Datum: the upper face of a metal seat inside a drone's wing; up is positive.
- Job: pass the clamping force of a boom bolt down through the wing, so that no plastic is squeezed.
- Seat below: hub 13 across, bore 8.4.
- Bolt: M5 x 40 cap screw, head 8.5 across and 5 high, tightened to 5 kN. Its nut's thread starts 9.5 below the datum; at least 10 mm should engage.
- The wing's upper surface lies about 25.5 above the datum on the bolt's axis. The bolt's head must not stick out into the airflow.
- Around it: a printed nylon rib, open from above.
- The bolt is undone at every transport.
- 200 a year, outdoor use.

Nylon under a 5 kN bolt would creep and the joint would go loose. A turned aluminium bush takes the force straight to the seat.

The bolt's head rests 19 above the datum. A 40 mm bolt then reaches 21 below it, which engages 11.5 of thread. The bush ends at 24.5, so the 5 mm head is sunk by 0.5 and the wing's surface stays clear.

The shank is 13 across with a 5.5 bore. Its foot meets the seat's hub over 65 mm², at 5,000/65 = 77 MPa. The highest pressure is under the bolt's head: 5,000/33 = 152 MPa, a little over half the yield of 6061-T6.

The top widens to 16 to make room for a 9 mm well round the head. Its shoulder rests in the rib and sets the depth while the potting cures. Anodising suits outdoor use.

The model, in CadQuery:

```python
"""Front bush. z = 0 is the bolt's seat, 19 above the datum."""

import cadquery as cq

CLEAR_M5 = 5.5
BOLT_SEATS = (14.5, 0)
BUSH_D, BUSH_HEAD, BUSH_WELL, BUSH_FOOT, BREAK = 13, (16, 8.5), (9, 5.5), -4.5, 0.3
seat = BOLT_SEATS[0]

foot, top = BUSH_FOOT - seat, BUSH_WELL[1]
shoulder = top - BUSH_HEAD[1]
bush = (
    cq.Workplane("XZ")
    .polyline([
        (CLEAR_M5 / 2, foot),
        (BUSH_D / 2 - BREAK, foot),
        (BUSH_D / 2, foot + BREAK),
        (BUSH_D / 2, shoulder),
        (BUSH_HEAD[0] / 2, shoulder),
        (BUSH_HEAD[0] / 2, top - 0.5),
        (BUSH_HEAD[0] / 2 - 0.5, top),
        (BUSH_WELL[0] / 2, top),
        (BUSH_WELL[0] / 2, 0),
        (CLEAR_M5 / 2, 0),
    ])
    .close()
    .revolve(360, (0, 0, 0), (0, 1, 0))
)

result = bush
```
